A boom stage, a 100 mm square tube with 5 mm walls, slides inside a larger one. Four of these pads, one on each face near its rear end, guide it. 600 a year.

- The gap between the tubes is 5 mm a side. A shim of 1 mm, changed for none or up to 2 mm to suit, lies behind the pad. Aim for 0.2 mm of play.
- The stage's faces are flat over 80 mm.
- The pad travels 500 mm with its tube and is out of reach once inside, so it can't be fastened with anything that might work loose.
- The tube's wall may be drilled, but a further stage slides within it: nothing may stand out inside.
- Load: 16 kN square to the face, with about 3.2 kN of drag either way.
- Dry running, some grit, painted edges avoided.

The pad must slide dry on steel and stay put with no screw, so I make it of acetal with its own pegs. The gap sets the thickness: 5 mm less 1 of shim and 0.2 of play leaves 3.8 mm.

It is 80 mm wide, the full flat of the tube, so the load reaches the side walls instead of denting the middle of the face. With 55 mm of length and a 1 mm bevel all round, the sliding face is 53 × 78 mm: 16 kN gives 3.9 MPa. The bevel leads the pad into the outer tube and over grit.

Two spigots on the back, 18.08 mm across and 32 mm apart, press into reamed 18 mm holes. They pass through the shim and hold it too. At 5 mm high, less the 1 mm shim, they end inside the 5 mm wall; with no shim they end flush. The drag shears them at 3.2 kN over 509 mm², about 6 MPa.

Pads are milled from sheet; this volume doesn't repay a mould.

The part in OpenSCAD (millimetres):

```openscad
// Middle heel pad.

$fn = 96;

PAD_LENGTH = 55;
PAD_T = 3.8;
PAD_CORNER = 4;
PAD_LEAD = 1;
WIDE_PAD = 80;
SPIGOT_D = 18.08;
SPIGOT_H = 5;
SPIGOT_PITCH = 32;
SIDES = [-1, 1];
eps = 0.01;

module plain_pad(width) {  // its back lies on z = 0, and its sliding face has a lead-in all round
    hull()
        for (x = SIDES, y = SIDES)
            translate([x * (PAD_LENGTH / 2 - PAD_CORNER), y * (width / 2 - PAD_CORNER), -PAD_T]) {
                cylinder(r1 = PAD_CORNER - PAD_LEAD, r2 = PAD_CORNER, h = PAD_LEAD);
                translate([0, 0, PAD_LEAD])
                    cylinder(r = PAD_CORNER, h = PAD_T - PAD_LEAD);
            }
}

module spigot() {
    r = SPIGOT_D / 2;
    lead = PAD_LEAD / 2;
    rotate_extrude()
        polygon([
            [0, -eps],
            [r, -eps],
            [r, SPIGOT_H - lead],
            [r - lead, SPIGOT_H],
            [0, SPIGOT_H]
        ]);
}

width = WIDE_PAD;

union() {
    plain_pad(width);
    for (s = SIDES)
        translate([s * SPIGOT_PITCH / 2, 0, 0])
            spigot();
}
```
